Top of a robot's upright cable tube: it turns the cable's way level and to the rear, and carries the signal socket. 150 a year. Datum: the tube's upper end, on its axis.

- Tube: 46 mm outside, 38 bore; an M4 thread through its front wall, 9 mm below the end.
- Socket, facing the rear: 31 mm square flange, 2 thick; four 2.9 × 9.5 tapping screws on a 24.6 mm square; its 25.4 mm shell reaches 10 mm behind the seat.
- An 8 mm cable runs inside and should not bend tighter than three diameters.
- Plugging and pulling must not turn or lift the part.

A hollow elbow with a closed end would need an awkward core in a mould, and 150 a year would not repay one. Sintered PA12 gives the shape without a tool, and is dyed black.

The bend's centre line has a radius of 26 mm, a little over three cable diameters. Outside it is 46 mm, flush with the tube, and the bore is 34. A straight 26 mm mouth follows the bend. The mouth ends in a wall 11 mm thick with a 26 mm hole. That thickness takes 2.2 mm pilot holes, 9 mm deep, for the tapping screws.

Below, a 37.6 mm spigot goes 22 mm into the tube and is bonded there. One M4 screw through the tube's front enters a 4.5 mm hole in it, so the head can neither turn nor lift.

CAD program (FreeCAD, mm):

```python
"""Riser head. A bend to the rear, on a spigot; z = 0 is the tube's end."""

import math
import FreeCAD as App
import Part
from FreeCAD import Vector

CLEARANCE = {3: 3.4, 4: 4.5, 5: 5.5, 6: 6.6, 8: 9}
BOND = 0.2  # off a bonded spigot's radius
RISER_D = 46
RISER_BORE = 38
BEND_R, BEND_BORE, BEND_SPIGOT, BEND_MOUTH = 26, 34, 22, 26  # the head turns to the rear
RISER_SCREW_DROP = 9
SIGNAL = dict(holes=24.6, cutout=26, wall=11, pilot=2.2)
X, Y, Z = Vector(1, 0, 0), Vector(0, 1, 0), Vector(0, 0, 1)


def polar(r, angle):
    return r * math.cos(math.radians(angle)), r * math.sin(math.radians(angle))


def circle_of(pcd, count, first=0):
    return [polar(pcd / 2, first + k * 360 / count) for k in range(count)]


def ring(inside, outside, height, base, axis):
    outer = Part.makeCylinder(outside / 2, height, base, axis)
    return outer.cut(Part.makeCylinder(inside / 2, height, base, axis))


def elbow(diameter):
    disc = Part.Face(Part.Wire(Part.makeCircle(diameter / 2)))
    return disc.revolve(Vector(0, BEND_R, 0), -X, 90)


SIGNAL_HOLES = circle_of(SIGNAL["holes"] * math.sqrt(2), 4, 45)
SIGNAL_FACE = Vector(0, BEND_R + BEND_MOUTH, BEND_R)

bend = elbow(RISER_D).cut(elbow(BEND_BORE))
mouth = ring(BEND_BORE, RISER_D, BEND_MOUTH, Vector(0, BEND_R, BEND_R), Y)
spigot = ring(BEND_BORE, RISER_BORE - 2 * BOND, BEND_SPIGOT, Vector(0, 0, -BEND_SPIGOT), Z)
signal_seat = ring(SIGNAL["cutout"], BEND_BORE + 2, SIGNAL["wall"], SIGNAL_FACE, -Y)
head = bend.multiFuse([mouth, spigot, signal_seat]).removeSplitter()

holes = [Part.makeCylinder(CLEARANCE[4] / 2, 5, Vector(0, -RISER_BORE / 2, -RISER_SCREW_DROP), Y)]
for x, z in SIGNAL_HOLES:
    holes.append(Part.makeCylinder(SIGNAL["pilot"] / 2, SIGNAL["wall"] - 2, SIGNAL_FACE + Vector(x, 0, z), -Y))
head = head.cut(holes)

result = head
Part.show(result)
```
